Where the robot's forearm rolls, its cable bundle twists 185 degrees either way over about 124 mm. Each end of that length has to be gripped, so that the leads twist there and don't creep or chafe. We need one piece that serves both ends, 1,000 a year.

It sits in a plain 16 mm hole. At one end the hole goes through a fixed plastic guard 6 mm thick. At the other it is the mouth of a plastic tube, 24 mm across outside. In both cases it is put in from the open side and must not slip through.

The bundle has seven leads and hoses of 4 mm and one earth wire of 2.5 mm. They arrive with their plugs already fitted, and the plugs don't pass a 4 mm hole. One of the hoses carries air at 7 bar and must stay open. The space is free of water, at 5 to 45 °C or somewhat above. The leads are greased where they twist, and left dry where they are gripped.

The piece must hold eight leads apart and hold itself in a plain hole, so it is a soft plug, pressed in NBR in a two-plate mould.

The plug is 16.3 mm across for the 16 mm hole and 6 mm long, like the guard's thickness. Its last millimetre tapers to 15.7 to start it in the hole. A flange of 21.3 × 2 mm stops it from going through, and still lies within the tube's 24 mm end.

Each lead has its own hole, a tenth smaller than the lead: 3.6 mm for the seven and 2.25 mm for the earth wire. That grips without closing the air hose. The seven stand on a 10.2 mm circle round the earth wire, which leaves 0.8 mm of rubber between neighbours and 1.25 mm outside them.

The plugs can't be threaded through, so after moulding a knife slits the rubber to each hole and the leads are laid in from the side.

CAD program (CadQuery, mm):

```python
"""A4 grommet."""

import math
import cadquery as cq


def circle(pcd, count, start=0):
    """Points along a circle."""
    turns = [math.radians(start + 360 * k / count) for k in range(count)]
    return [(pcd / 2 * math.cos(t), pcd / 2 * math.sin(t)) for t in turns]


# diameters
LOOM = {
    "A5 power": 4, "A5 resolver": 4,
    "wrist signals": 4, "wrist air": 4, "arm earth": 2.5, "wrist exhaust": 4,
    "A6 power": 4, "A6 resolver": 4,
}
PAST_A4 = {"arm earth": (0, 0), **dict(zip(("A5 power", "wrist signals", "A6 power", "wrist exhaust", "wrist air", "A6 resolver", "A5 resolver"), circle(10.2, 7)))}
LEAD_GRIP = 0.9  # the holes' diameters, as a share of their leads'
A4_BORE = 16
A4_GROMMET_FLANGE = 2
GUARD_THICK = 6


def grommet(profile, spots):
    """A rubber plug with a tight hole for each lead. It is slit with a knife, so that the leads go in with their plugs on; the slits aren't drawn"""
    high = profile[-1][1]
    plug = (
        cq.Workplane("XZ")
        .polyline([(0, 0), *profile, (0, high)])
        .close()
        .revolve(360, (0, 0), (0, 1))
    )
    for name, spot in spots.items():
        plug = plug.cut(cq.Workplane("XY").moveTo(*spot).circle(LOOM[name] * LEAD_GRIP / 2).extrude(high))
    return plug


def make_a4_grommet():
    r, low, top = A4_BORE / 2 + 0.15, A4_GROMMET_FLANGE, A4_GROMMET_FLANGE + GUARD_THICK
    return grommet([(r + 2.5, 0), (r + 2.5, low), (r, low), (r, top - 1), (r - 0.3, top)], PAST_A4)


result = make_a4_grommet()
```
